- Two covers on a busway tee meet at an inside corner, one horizontal and one upright, and leave an open seam. This part keeps dust and splashes out there, to IP54.
- Behind the seam is a metal angle, 153 mm wide. Datum: its inside corner.
- Each cover's underside lies 7 mm off one face of the angle, and its edge ends 11 mm from the datum.
- Bolt washers on both faces begin 21.5 mm from the datum.
- Sideways, the housing's ledges are 168 mm apart. They rise 3 mm above the angle's faces, and the covers' gaskets lie on them, flush with their edges.
- Both covers are laid on by hand and come off for inspection, each without the other.
- Needed: 1,000 a year.

One seal has to serve both covers, so I use an angle of closed-cell EPDM sponge that fills the corner behind the seam. Each cover ends on its own leg, and either can come off without disturbing the other. Two separate strips would leave a joint just where water arrives.

The legs are 10 mm thick. A steel back takes 0.5 of the 7 mm under each cover, so they are squeezed to 6.5, which is 35%: enough to seal, and soft enough to close by hand. They are 20 mm long and start 0.5 mm from the datum, so each cover's edge bears on 9.5 mm of sponge, and the tips stop 1 mm short of the washers.

I cut it 170 mm long, 2 more than the room between the ledges, so that its ends press on them and on their gaskets. The last 8.5 mm at each end reach past the metal angle. With nothing behind them, a cover bends the sponge back there instead of squeezing it, and the ends can't be relied on for IP54. So the seal has a stiff back: an angle of 0.5 mm stainless steel, 20 x 20 and 166 mm long, glued between the metal angle and the sponge.

The back reaches 6.5 mm past the metal angle at each end. Even if the sponge presses on it with 0.1 N/mm2, its edge gives way by only 0.1 x 6.5^4 / (8 x 200,000 x 0.5^3 / 12) = 0.01 mm, so the ends are squeezed to 6.5 mm like the rest. It stops 1 mm short of each ledge, so that it goes in freely. That gap is too narrow for sponge 10 mm thick to sink into.

The sponge is cut square from a coil of self-adhesive angle and stuck into the back, which is folded from sheet and deburred. Thin acrylic transfer tape holds the back to the metal angle, so the seal stays put when the covers are lifted.

The model, in FreeCAD:

```python
"""Corner seal. An angle of sponge on a steel back, in a cleat: the top cover ends on one of its legs, the branch cover on the other."""

import FreeCAD as App
import Part
from FreeCAD import Vector

HALF_WIDTH = 90
WALL = 3
FLANGE_IN = HALF_WIDTH - WALL
BEAD = 3  # a rib inside each flange, which carries a gasket and holds a cover's leg
EAR_SQUEEZE = 1  # at each end of the seal, on beads and gaskets
CORNER_THICK = 10  # squeezed to 6.5 between the back and the covers
CORNER_LEG = 20
BEAD_TO_BEAD = 2 * (FLANGE_IN - BEAD + EAR_SQUEEZE)  # the seal's length: the room between the beads, and the squeeze at both ends
BACK_THICK = 0.5  # stainless steel; it carries the sponge's ends, which reach past the cleat
BACK_PLAY = 1  # at each end, to the beads
BACK_LENGTH = 2 * (FLANGE_IN - BEAD - BACK_PLAY)


def corner_outline():
    return [(0, 0), (CORNER_LEG, 0), (CORNER_LEG, CORNER_THICK), (CORNER_THICK, CORNER_THICK), (CORNER_THICK, CORNER_LEG),
            (0, CORNER_LEG)]


def back_outline():
    """Behind the sponge, its legs as long; the bend is drawn sharp."""
    heel, tip = -BACK_THICK, CORNER_LEG - BACK_THICK
    return [(heel, heel), (tip, heel), (tip, 0), (0, 0), (0, tip), (heel, tip)]


def angle(outline, length):
    points = [Vector(x, -length / 2, z) for x, z in outline]
    profile = Part.Face(Part.makePolygon(points + points[:1]))
    return profile.extrude(Vector(0, length, 0))


sponge = angle(corner_outline(), BEAD_TO_BEAD)
back = angle(back_outline(), BACK_LENGTH)
seal = sponge.fuse(back)  # two materials, glued together and drawn as one solid

result = seal
Part.show(result)
```
